- Holds two syringes against a pump's thrust, and the lead screw's fixed bearing.
- Datum: deck top; screw plane y 0; block's middle plane x 0, pusher at −x.
- Barrels 8 to 35 mm, at y ±43.5; flanges bear on the −x face, which the pusher may touch.
- Screw axis 24.5 high. Bearing 22 × 7, from x −11.5; its cap, 44 × 26 × 3 with round ends, has M3 screws at y ±15. A 10 mm nut turns behind.
- Pulley 21.8 across, 8 wide, middle at x 2.7. Its 6 mm belt leaves downwards, leaning 30° to +y, and goes on last.
- Clamp bushes, 11 mm, upright at y ±73. Their 13 mm arms must sink to 25 mm above the deck.
- Deck screws, M4: (8, ±58), (−8, −45), (−8, 13), (−8, 45). A 1.5 mm foam gasket seals the joint.
- 220 N pull on the bearing, returned by the flanges.
- Ethanol; 400 a year.

The bearing pulls one way and the flanges push the other, so one solid piece closes the load. I mill it from 6061, 165 × 40 × 30 mm, and anodise it with the bearing seat masked.

The Vs open to 100 degrees from a rounded root 20.4 mm up. So flat a V keeps large barrels low: the axis of a 35 mm barrel lies at 41.8 mm. Slots 14 mm wide, with their floor at 25 mm, let the arms sink.

A recess 3.7 mm deep sinks the cap 0.5 mm below the flange face, clear of the pusher. It also leaves 0.2 mm under the cap, so that the cap presses on the bearing's ring.

The belt pocket opens downwards and is 15 mm wide. Beside the pulley it leaves 6.3 mm, enough to slip on a 6 mm belt. It is widened to +y for the leaning belt.

The underside is cut back 1 mm, except for five 9 mm pads round the screws. Metal thus sits on metal, and the foam is squeezed by a fixed 0.5 mm.

The model, in FreeCAD:

```python
"""Syringe block."""

from math import cos, radians, sin, tan

import FreeCAD as App
import Part
from FreeCAD import Vector

FOAM_GAP = 1
PITCH = {3: 0.5, 4: 0.7, 5: 0.8, 6: 0.75}
CORE = {3: 2.5, 4: 3.3, 5: 4.2}
SPAN, HEIGHT, AXIS_Z, EDGE = 165, 40, 24.5, 0.5
MOUNT_DEPTH = 10
BLOCK_T = 30
BLOCK_SCREWS, BRACKET_SCREWS = [(8, -58), (8, 58), (-8, -45)], [(-8, 13), (-8, 45)]
PADS, PAD_D = BLOCK_SCREWS + BRACKET_SCREWS, 9  # the block stands on these, through its gasket
VEE_Y, VEE_Z, VEE_ANGLE, VEE_R = 43.5, 19, 100, 4.5
SLOT_W, SLOT_Z = 14, 25
POCKET_X, POCKET_W, POCKET_R = 5.5, 15, 5.5  # the belt slips in between pulley and wall
POCKETS = [(6, 46, AXIS_Z), (0, 34, 37.5)]  # middle, length and height, for belt and pulley
FIXED_D = 22
FIXED_W = 7
ABUTMENT_D = 16
LEAD_IN = 0.3
CAP, CAP_T, CAP_PLAY, CAP_SINK, CAP_GAP = (44, 26), 3, 0.6, 0.5, 0.2  # the cap bears on the outer ring only
CAP_SCREWS = [(-15, 0), (15, 0)]
CAP_THREAD = 5.8
RECESS_DEPTH, SEAT_DEPTH = CAP_SINK + CAP_T + CAP_GAP, CAP_SINK + CAP_T + FIXED_W
POST_Y = 73
BUSH_D = 11


def drill_depth(d, thread):
    return thread + 3 * PITCH[d]


def tapped(d, thread):
    """The room of a blind tapped hole, from z = 0 upward."""
    end = drill_depth(d, thread)
    core = Part.makeCylinder(CORE[d] / 2, end - thread, Vector(0, 0, thread))
    return Part.makeCylinder(d / 2, thread).fuse(core)


def mirrored(half):
    return half + [(-a, b) for a, b in reversed(half)]


def slab(outline, thickness):
    """An outline that stands across the deck, chamfered round both faces."""
    piece = outline.translated(Vector(-thickness / 2, 0, 0)).extrude(Vector(thickness, 0, 0))
    rims = [e for e in piece.Edges if abs(e.CenterOfMass.x) > thickness / 2 - 0.01]
    return piece.makeChamfer(EDGE, rims)


def seat(d, depth):
    """The room of a bored seat with its lead-in, from z = 0 upward."""
    bore = Part.makeCylinder(d / 2, depth - LEAD_IN, Vector(0, 0, LEAD_IN))
    return Part.makeCone(d / 2 + LEAD_IN, d / 2, LEAD_IN).fuse(bore)


def block_outline():
    flank = radians(VEE_ANGLE / 2)
    mouth = (HEIGHT - VEE_Z) * tan(flank)
    center_z = VEE_Z + VEE_R / sin(flank)
    run, arc_z = VEE_R * cos(flank), center_z - VEE_R * sin(flank)
    half = [
        (SPAN / 2, 0),
        (SPAN / 2, HEIGHT),
        (VEE_Y + mouth, HEIGHT),
        (VEE_Y + run, arc_z),
        (VEE_Y, center_z - VEE_R),
        (VEE_Y - run, arc_z),
        (VEE_Y - mouth, HEIGHT),
    ]
    p = [Vector(0, y, z) for y, z in mirrored(half)]
    edges = Part.makePolygon(p[0:4]).Edges
    edges.append(Part.Arc(*p[3:6]).toShape())
    edges += Part.makePolygon(p[5:9]).Edges
    edges.append(Part.Arc(*p[8:11]).toShape())
    edges += Part.makePolygon(p[10:] + p[:1]).Edges
    return Part.Face(Part.Wire(edges))


def cap_outline(x):
    length, width = (size + CAP_PLAY for size in CAP)
    a, r = (length - width) / 2, width / 2
    low, high = AXIS_Z - r, AXIS_Z + r
    return Part.Face(Part.Wire([
        Part.LineSegment(Vector(x, -a, low), Vector(x, a, low)).toShape(),
        Part.Arc(Vector(x, a, low), Vector(x, a + r, AXIS_Z), Vector(x, a, high)).toShape(),
        Part.LineSegment(Vector(x, a, high), Vector(x, -a, high)).toShape(),
        Part.Arc(Vector(x, -a, high), Vector(x, -a - r, AXIS_Z), Vector(x, -a, low)).toShape(),
    ]))


block = slab(block_outline(), BLOCK_T)

# room for the gasket
gasket = Part.makeBox(BLOCK_T, SPAN, FOAM_GAP, Vector(-BLOCK_T / 2, -SPAN / 2, 0))
for x, y in PADS:
    gasket = gasket.cut(Part.makeCylinder(PAD_D / 2, FOAM_GAP, Vector(x, y, 0)))
block = block.cut(gasket)

slot_length = 2 * (POST_Y - VEE_Y)
for y in (-POST_Y, POST_Y):
    block = block.cut(Part.makeBox(SLOT_W, slot_length, HEIGHT, Vector(-SLOT_W / 2, y - slot_length / 2, SLOT_Z)))
    block = block.cut(Part.makeCylinder(BUSH_D / 2, HEIGHT, Vector(0, y, 0)))

for y, length, height in POCKETS:
    pocket = Part.makeBox(POCKET_W, length, height, Vector(POCKET_X - POCKET_W / 2, y - length / 2, 0))
    corners = [e for e in pocket.Edges if abs(e.CenterOfMass.z - height / 2) < 0.01]
    block = block.cut(pocket.makeFillet(POCKET_R, corners))

# recess for the bearing cap
block = block.cut(cap_outline(-BLOCK_T / 2).extrude(Vector(RECESS_DEPTH, 0, 0)))

floor = Vector(RECESS_DEPTH - BLOCK_T / 2, 0, AXIS_Z)
across = Vector(1, 0, 0)
bearing = seat(FIXED_D, SEAT_DEPTH - RECESS_DEPTH)  # for bearing 636
block = block.cut(bearing.rotated(Vector(0, 0, 0), Vector(0, 1, 0), 90).translated(floor))
block = block.cut(Part.makeCylinder(ABUTMENT_D / 2, BLOCK_T / 2, floor, across))
for y, z in CAP_SCREWS:
    screw = tapped(3, CAP_THREAD).rotated(Vector(0, 0, 0), Vector(0, 1, 0), 90)
    block = block.cut(screw.translated(floor + Vector(0, y, z)))

for x, y in PADS:
    block = block.cut(tapped(4, MOUNT_DEPTH).translated(Vector(x, y, 0)))

result = block.removeSplitter()
Part.show(result)
```
